Fourteen arc magnets of 0.31 g in a drone motor's rotor need a ring behind them that closes their magnetic circuit and holds them at up to 39,400 rpm, the unloaded speed on a full 16.8 V battery. Measured down from the shoulder of the aluminium bell that carries it, the bell's spigot is 25.88 mm in diameter and 3.2 mm long, its last 0.8 mm cut into teeth that stand between the magnets, and the magnets, bonded in at an outer diameter of 25.06 mm, reach from 2.4 to 9.4 mm. The outside should be flush with the bell's 27.9 mm rim, a fixed cup lies 10.4 mm below the shoulder, and the yearly need is 12,000 for use in dry weather.

Aluminium carries no flux, so the ring must be iron. Mild steel S235 does it cheaply, and it is turned from tube in one chucking, which keeps bore, step and outside concentric. Blackening keeps rust off in dry weather if it carries a film of oil, which is wiped on the outside only after the bonds have set, since the adhesive needs clean steel.

Behind 6.1 mm of the magnets' 7 mm length the bore is 25.1 mm, which leaves 1.4 mm of iron and 0.02 mm a side for adhesive. Above that it opens to 25.9 mm, to slip over the spigot with 0.01 mm a side for the bond. The step is 6.2 mm from the free end. The ring is 9.5 mm long, so it covers the magnets and stays 0.9 mm clear of the cup.

At full speed each magnet presses outward with about 63 N. Fourteen of them give 14 × 63 ÷ (2π) = 140 N of hoop pull, 16 MPa over the 8.7 mm² of thick section. The ring's own rotation adds about 23 MPa. Both are small for this steel.

CAD program (CadQuery, mm):

```python
"""Flux ring: z = 0 is its free end, and the bell's shoulder lies at z = 9.5."""

import cadquery as cq

MOTOR_D = 27.9
RING_BORE = 25.9
RING_H = 9.5
BACK_IRON_BORE, BACK_IRON_H = 25.1, 6.2  # 1.4 mm of iron behind the magnets; above it the ring is bored out for the bell's spigot

r, bore, iron = MOTOR_D / 2, RING_BORE / 2, BACK_IRON_BORE / 2

# The half section, from (radius, z).
result = (
    cq.Workplane("XZ")
    .polyline([
        (iron, 0),
        (r, 0),
        (r, RING_H - 0.1),
        (r - 0.1, RING_H),
        (bore + 0.2, RING_H),
        (bore, RING_H - 0.2),
        (bore, BACK_IRON_H),
        (iron, BACK_IRON_H),
    ])
    .close()
    .revolve(360, (0, 0), (0, 1))
)
```
